- A 40 kg battery stands on a sliding tray in a walk-behind concrete screed. This part stops the tray at the end of its slide and holds its front edge down. Two screws hold the rear edge.
- Two per machine, 400 a year.
- Datum: the tray's front edge when home, at the level of the runner's top.
- The part stands on a steel runner 40 mm wide. The tray's floor, 3.04 mm thick, slides along the runner's top.
- The battery's underside is about 3 mm above the runner, but its body starts 38 mm behind the tray's front edge. Keep the part within 30 mm of the edge on that side.
- Load for each part at 3 g: 650 N along the slide, 320 N upward.
- The tray is pushed home blind, from the far end.

Stop and hold-down are one flat hook, laser-cut from 6.35 mm S235 and set on edge, so nothing needs folding.

The hook's upright face stops the tray. Its finger reaches 15 mm over the edge, with 3.54 mm beneath it, which leaves the 3.04 mm floor half a millimetre of play. The last 5 mm of the finger's underside rises by 2 mm, so that a tray pushed in blind finds its way under.

At its root the finger is 14.5 mm deep. With the 320 N at its very tip, the stress is 320 x 15 / (6.35 x 14.46² / 6) = 22 MPa.

A foot 30 mm long in front of the stop face gives the weld its length against the 650 N push. The upper corners are rounded, 8 mm in front and 4 mm at the finger.

CAD program (CadQuery, mm):

```python
"""Tray stop. The tray's front edge slides under its hook, and stops at x = 0. Drawn lying flat: y points up from the runner's top, and z runs across the runner."""

import cadquery as cq

STRAP = 3.04
PLATE = 6.35
HOOK_OVER = 15

under = STRAP + 0.5

result = (
    cq.Workplane("XY")
    .polyline([(-30, 0), (0, 0), (0, under), (HOOK_OVER - 5, under), (HOOK_OVER, under + 2), (HOOK_OVER, 18), (-30, 18)])
    .close()
    .extrude(PLATE)
    .edges("|Z and >X and >Y")
    .fillet(4)
    .edges("|Z and <X and >Y")
    .fillet(8)
)
```
